Please draw the part that holds a 28 mm loudspeaker in its seat inside a toy robot's back. It must survive a 900 mm drop without letting the speaker, 5.5 g, come loose.

Datum: speaker axis, on the rear face of its flange; z points away from the sound holes.
- Flange: 28 mm outside diameter. Its free ring starts at 23.4 mm, where the basket begins.
- Basket and magnet rise to z = 3.9 within that 23.4 mm circle. The solder tags and two leads are there too and must stay reachable.
- The seat's wall round the flange is 28.6 mm inside at its mouth and ends at z = -0.1.
- Two bosses for 2.3 mm tapping screws stand at x = ±18, y = 0, with their ends at z = 3.1.

One per robot, 100,000 robots a year.

Only the outer 2.3 mm of the flange may be touched, so the clamp is a ring on a plate, and the middle stays open. It is a plain ABS moulding that needs no slides.

The plate is 1.6 mm thick and rests on the two bosses. From it a ring, 27.9 mm outside and 25 mm inside, reaches 3.1 mm down to the flange. It faces the flange all round instead of at two points, though any squeeze is strongest beside the two screws and weakest midway between them, and it clears the 23.4 mm basket by 0.8 mm on each side. The leads leave through the 25 mm hole.

Two ears with 2.6 mm holes take the screws at ±18 mm. The plate tapers from the ring to the ears. At nominal size the ring just meets the flange without squeezing it, so moulding scatter decides whether the speaker is tight; a rattle test must settle the ring's length.

CAD program (build123d, mm):

```python
"""Speaker clamp. Its z = 0 is the plate's face on the bosses, at z = 3.1 from the brief's datum; z points the same way."""

import math
from build123d import *

DRAFT = 1
CLEAR_D = 2.6
SEAT = 1.6
SPEAKER_D = 28
SPEAKER_Y = 47
CLAMP_Y = 42.8
CLAMP_SCREW_X = 18
Z = Vector(0, 0, 1)


def sin(angle):
    return math.sin(math.radians(angle))


def cos(angle):
    return math.cos(math.radians(angle))


def tan(angle):
    return math.tan(math.radians(angle))


def polar(radius, angle, centre=(0, 0)):
    return centre[0] + radius * cos(angle), centre[1] + radius * sin(angle)


def via(x, y):
    """A point that an arc of an outline passes through."""
    return "via", x, y


def outline(*points):
    """A face through corners (x, y), rounded corners (x, y, radius) and arcs via(x, y)."""
    spots = [Vector(*p[1:]) if p[0] == "via" else Vector(*p[:2]) for p in points]
    path = []
    for k, (point, spot) in enumerate(zip(points, spots)):
        if point[0] == "via" or len(point) == 2:
            path.append((point[0] == "via", spot))
            continue
        a, b = (spots[k - 1] - spot).normalized(), (spots[(k + 1) % len(spots)] - spot).normalized()
        half, radius = a.get_angle(b) / 2, point[2]
        path += [(False, spot + a * (radius / tan(half))), (True, spot + (a + b).normalized() * (radius / sin(half) - radius)), (False, spot + b * (radius / tan(half)))]
    edges = []
    for k, (bent, spot) in enumerate(path):
        next_bent, following = path[(k + 1) % len(path)]
        if bent:
            edges.append(Edge.make_three_point_arc(path[k - 1][1], spot, following))
        elif not next_bent:
            edges.append(Edge.make_line(spot, following))
    face = Face(Wire(edges))
    return face if face.normal_at().Z > 0 else -face


def hull(circles, grow=0):
    """The face inside a belt round circles (x, y, radius), listed anticlockwise."""
    normals = [math.degrees(math.atan2(b[1] - a[1], b[0] - a[0]) - math.acos((a[2] - b[2]) / math.dist(a[:2], b[:2]))) for a, b in zip(circles, circles[1:] + circles[:1])]
    points = []
    for k, (x, y, radius) in enumerate(circles):
        start, sweep = normals[k - 1], (normals[k] - normals[k - 1]) % 360
        points += [polar(radius + grow, start, (x, y)), via(*polar(radius + grow, start + sweep / 2, (x, y))), polar(radius + grow, start + sweep, (x, y))]
    return outline(*points)


def rod(d, start, way, length, draft=DRAFT):
    """A round bar of diameter d at its start, which widens along its way by the draft."""
    plane = Plane(start, z_dir=way)
    return Solid.make_cone(d / 2, d / 2 + length * tan(draft), length, plane) if draft else Solid.make_cylinder(d / 2, length, plane)


r, reach = SPEAKER_D / 2, SPEAKER_Y - 1.1 - CLAMP_Y
with BuildPart() as clamp:
    extrude(hull([(-CLAMP_SCREW_X, 0, 3), (0, -0.1, r + 0.4), (CLAMP_SCREW_X, 0, 3), (0, 0.1, r + 0.4)]), SEAT)
    add(rod(2 * r - 0.1, (0, 0, 0), -Z, reach, -DRAFT))
    Hole(r - 1.5)
    with Locations((-CLAMP_SCREW_X, 0), (CLAMP_SCREW_X, 0)):
        Hole(CLEAR_D / 2)

result = clamp.part
```
